A hollow motor shaft for a robot's wrist drive turns at up to 4,910 rpm round a standing or slowly turning 11 mm tube, and 160 are needed a year. From the front face of the gear's wave generator it carries, in this order, that generator (14 mm bore, 0 to 5.7 mm, pressed on), a 15 × 21 × 4 mm ball bearing (7.7 to 11.7), a magnet rotor (26 mm bore, 12.2 to 21.2, bonded), a second such bearing (25 to 29), a brake hub (14 mm bore with a flat 6.6 mm from the axis, 31.7 to 40) and an encoder ring (14 mm bore, 40 to 42.5). The motor gives 0.9 N m at peak and the brake holds 0.3 N m; no press may work through the bearings' balls.

The tube and the 14 mm seats leave little between them. A 12 mm bore clears the tube by 0.5 mm all round, and the wall under the wave generator is then 1 mm. Quenched and tempered 42CrMo4 carries the motor's torque easily: 900 / (2π × 6.5² × 1.02) = 3.3 MPa. The generator's press fit asks far more of that wall. Its 0.02 mm on the radius gives a pressure of up to 206,000 × 0.02 / (7 × 7.7) = 76 MPa, where 7.7 stands for the give of shaft and generator together, and so 2 × 76 × 7² / (7² − 6²) = 573 MPa of compression round the bore. The steel yields at 750 MPa, so the wall holds, with a factor of 1.3.

The rotor's seat is turned from the same bar as a 26 mm drum, 8.5 mm long, with a small rim behind it as a stop. That saves a separate hub and its fit. Shoulders of 16.8 mm locate both bearings.

The generator's seat is 0.02 mm over size on the radius. It is pressed on with the shaft's tail on the anvil. The tail is 0.012 mm under size, so brake hub and encoder ring slide on and are bonded, and no press force crosses a bearing. A milled flat drives the hub and leaves 0.57 mm of wall, enough for 0.3 N m.

The tail and the seats of bearings and generator are ground in one holding, so that they run true.

The part in FreeCAD (millimetres):

```python
"""Wrist shaft. The front face of the wave generator, from which the brief measures, lies at z = -12; the tail points to -z."""

import math
import FreeCAD as App
import Part
from FreeCAD import Vector

SLIP, GLUE, PRESS, BEARING_FIT = 0.03, 0.03, 0.02, 0.005
BOND = 0.012  # a bearing's outer ring, a brake's hub or a code ring that slides on, or is held by retaining compound
LEAD, BREAK = 0.5, 0.3  # lead-in chamfer, broken edge
READER = (9, 16, 3.5)
SHIELD_T = 1
CODE_W = 2.5
MOTOR_HEAD_AT = 2 * SHIELD_T
MOTOR_RING_AT = MOTOR_HEAD_AT + (READER[2] - CODE_W) / 2
WRIST_MOTOR_BORE_R = 13
W_BALL_BEARING, W_FRONT_BEARING_Z, W_REAR_BEARING_Z = (15, 21, 4), -23.7, -41  # 6702-2RS
W_JOURNAL_R = W_BALL_BEARING[0] / 2
W_SPLINE_Z = -18
W_SPLINE_TOP = -12
W_STACK_Z = -32.7
W_BOSS_END = -43.2
W_SHAFT_BORE = 6
W_SHAFT_END_R = 7
W_BRAKE_BACK = -49.5
W_TAIL_Z, W_TAIL_FLAT, W_TAIL_END = W_BOSS_END - 0.5, 0.4, W_BRAKE_BACK - MOTOR_RING_AT - CODE_W
W_ROTOR_Z = W_STACK_Z - 0.5
W_SHAFT = [
    (W_SHAFT_BORE, W_SPLINE_TOP), (W_SHAFT_END_R + PRESS, W_SPLINE_TOP, BREAK), (W_SHAFT_END_R + PRESS, W_SPLINE_Z + 0.3), (W_JOURNAL_R + BEARING_FIT, W_SPLINE_Z + 0.3, 0.2),
    (W_JOURNAL_R + BEARING_FIT, W_FRONT_BEARING_Z), (8.4, W_FRONT_BEARING_Z), (8.4, W_FRONT_BEARING_Z - 1), (WRIST_MOTOR_BORE_R - GLUE, W_FRONT_BEARING_Z - 1, LEAD),
    (WRIST_MOTOR_BORE_R - GLUE, W_ROTOR_Z), (14, W_ROTOR_Z), (14, W_ROTOR_Z - 1.2, BREAK), (8.4, W_ROTOR_Z - 1.2), (8.4, W_REAR_BEARING_Z + W_BALL_BEARING[2]),
    (W_JOURNAL_R + BEARING_FIT, W_REAR_BEARING_Z + W_BALL_BEARING[2]), (W_JOURNAL_R + BEARING_FIT, W_TAIL_Z, 0.2), (W_SHAFT_END_R - BOND, W_TAIL_Z),
    (W_SHAFT_END_R - BOND, W_TAIL_END, BREAK), (W_SHAFT_BORE, W_TAIL_END)]


def chamfered(outline):
    """The corners of an outline, each chamfer as two."""
    points = []
    for before, corner, after in zip(outline[-1:] + outline, outline, outline[1:] + outline):
        if len(corner) == 2:
            points.append(corner)
        else:
            for other in (before, after):
                share = corner[2] / math.dist(corner[:2], other[:2])
                points.append((corner[0] + (other[0] - corner[0]) * share, corner[1] + (other[1] - corner[1]) * share))
    return points


def section(outline):
    points = [Vector(r, 0, z) for r, z in chamfered(outline)]
    return Part.Face(Part.makePolygon(points + points[:1]))


shaft = section(W_SHAFT).revolve(Vector(0, 0, 0), Vector(0, 0, 1), 360)
beyond_flat = Part.makeBox(W_SHAFT_END_R, 2 * W_SHAFT_END_R, W_TAIL_Z - W_TAIL_END,
                           Vector(W_SHAFT_END_R - W_TAIL_FLAT - SLIP, -W_SHAFT_END_R, W_TAIL_END))

result = shaft.cut(beyond_flat)
Part.show(result)
```
